Last gear of a robot's forearm roll axis.

- Turns the hollow forearm shaft: ductile iron, 100.03 mm outside, 70 mm bore, with a shoulder of 110 mm diameter. That shoulder is the datum. The 100.03 mm seat ends 63 mm from it, in a 1 mm chamfer; from there to the nut the shaft is only 92 mm thick.
- A ring of 110.2 x 124 mm sits round the shoulder, flush with it. The gear must press on both; a nut pushes from the other side, 66 mm away.
- Driven by a pinion of module 2.5, 20 degrees, 12 teeth, shift +0.4, at 132.5 mm centres. Its teeth run from 29 to 68 mm from the datum. The stage reduces about 7.8 to 1. The pinion's shaft also carries a wheel of 146.5 mm outside diameter, from 11 to 29 mm from the datum.
- The shaft has a seat for a 16 x 10 x 56 key, which stands 4 mm proud.
- 980 N m steady, 2,400 N m peak, both ways, up to 32 rpm, in oil.
- Play at the teeth: about 0.125 mm. Tooth grinding is not available.
- 1,200 a year.

At these centres 94 teeth fit, with a shift of -0.4 to match the pinion. Peak force is 2,400 / 0.1175 = 20 kN, or 600 N per millimetre of the 34 mm face. That needs case-hardened 16MnCr5. The flanks stay as hobbed and hardened, and each tooth is thinned by half of the allowed play to take the distortion.

The teeth lie from 32 to 66 mm, inside the pinion's width. A 116 mm hub bridges the gap to the datum, and covers the shoulder and the inner 3 mm of the ring.

A key alone would work loose under reversing load, so the gear is shrunk on. The bore is ground to 99.94 mm, 0.09 under the shaft. Under the teeth this presses with about 37 MPa, over the 30 mm that the seat reaches there, and all round but for the 16 mm keyway: 0.15 x 37 x (π x 100 - 16) x 30 x 100 / 2 gives 2.48 kN m, only 3% above the peak without counting hub or key.

The weak place is the hub over the keyway, where 3.1 mm of wall remains at the corners. A thicker hub has no room: the wheel on the pinion's shaft passes 1.25 mm from it.

The part in CadQuery (millimetres):

```python
"""Tube gear. z = 0 is its face toward the nut; the datum, the shaft's shoulder, lies at z = 66."""

import math
import cadquery as cq

PRESS = 0.03
KEY_ROOM = 0.3
BACKLASH = 0.05  # in modules: room for hardening and for the error of the centres


def polar(r, angle):
    return r * math.cos(math.radians(angle)), r * math.sin(math.radians(angle))


class Gear:
    """A spur gear."""

    def __init__(self, module, teeth, shift, wide):
        self.module, self.teeth, self.shift, self.wide = module, teeth, shift, wide

    @property
    def thin(self):
        """What comes off each tooth: half the play of its mesh."""
        return BACKLASH * self.module / 2

    @property
    def tip(self):
        return self.module * (self.teeth + 2 + 2 * self.shift)

    @property
    def root(self):
        return self.tip - 4.5 * self.module


class Ring:
    """A bearing, bush or seal."""

    def __init__(self, bore, d, wide):
        self.bore, self.d, self.wide = bore, d, wide


class Key:
    """A parallel key to DIN 6885 A, and the depth of its seat."""

    def __init__(self, wide, high, long, deep):
        self.wide, self.high, self.long, self.deep = wide, high, long, deep


TUBE_GEAR = Gear(2.5, 94, -0.4, 34)
REAR_BEARING = Ring(110, 150, 25)
REAR_BEARING_X = -118
TUBE_GEAR_X = -216
TUBE_GEAR_SEAT, PRELOAD_RING = 100, Ring(REAR_BEARING.bore + 0.2, 124, 7)
GEAR_SHOULDER_X = REAR_BEARING_X - REAR_BEARING.wide - PRELOAD_RING.wide
TUBE_KEY = Key(16, 10, 56, 6)
TUBE_GEAR_LONG = GEAR_SHOULDER_X - TUBE_GEAR_X
TUBE_GEAR_BORE = TUBE_GEAR_SEAT + PRESS - 0.09
HUB = 116
EDGE = 0.5


def toothed(gear):
    """The outline of a gear with 20 degree involute teeth; a tooth stands on +x."""
    pressure, pitch, step = math.radians(20), gear.module * gear.teeth / 2, 360 / gear.teeth
    base, root, tip = pitch * math.cos(pressure), gear.root / 2, gear.tip / 2
    thick = gear.module * (math.pi / 2 + 2 * gear.shift * math.tan(pressure)) - gear.thin

    def flank(r, tooth, side):
        roll = math.acos(base / r)
        return polar(r, tooth * step + side * math.degrees(thick / 2 / pitch + math.tan(pressure) - pressure - math.tan(roll) + roll))

    profile = cq.Workplane("XY").moveTo(*flank(root, 0, -1))
    for k in range(gear.teeth):
        if k:
            profile = profile.lineTo(*flank(root, k, -1))
        rising, falling = ([flank(root + (tip - root) * f, k, side) for f in (0, 0.1, 0.3, 0.6, 1)] for side in (-1, 1))
        profile = (
            profile
            .spline(rising[1:], includeCurrent=True)
            .threePointArc(polar(tip, k * step), falling[-1])
            .spline(falling[-2::-1], includeCurrent=True)
        )
    return profile.close()


body = (
    toothed(TUBE_GEAR).extrude(TUBE_GEAR.wide)
    .faces(">Z").workplane().circle(HUB / 2).extrude(TUBE_GEAR_LONG - TUBE_GEAR.wide)
    .faces(">Z").edges().chamfer(EDGE)
    .faces(">Z").workplane().hole(TUBE_GEAR_BORE)
    .edges("%CIRCLE").edges(cq.selectors.RadiusNthSelector(0)).chamfer(EDGE)
)

# The broached keyway of the hub, on +x; the key fits it without play.
keyway = cq.Workplane("XY").box(
    TUBE_GEAR_BORE / 2 + TUBE_KEY.high - TUBE_KEY.deep + KEY_ROOM, TUBE_KEY.wide, TUBE_GEAR_LONG,
    centered=(False, True, False),
)

result = body.cut(keyway)
```
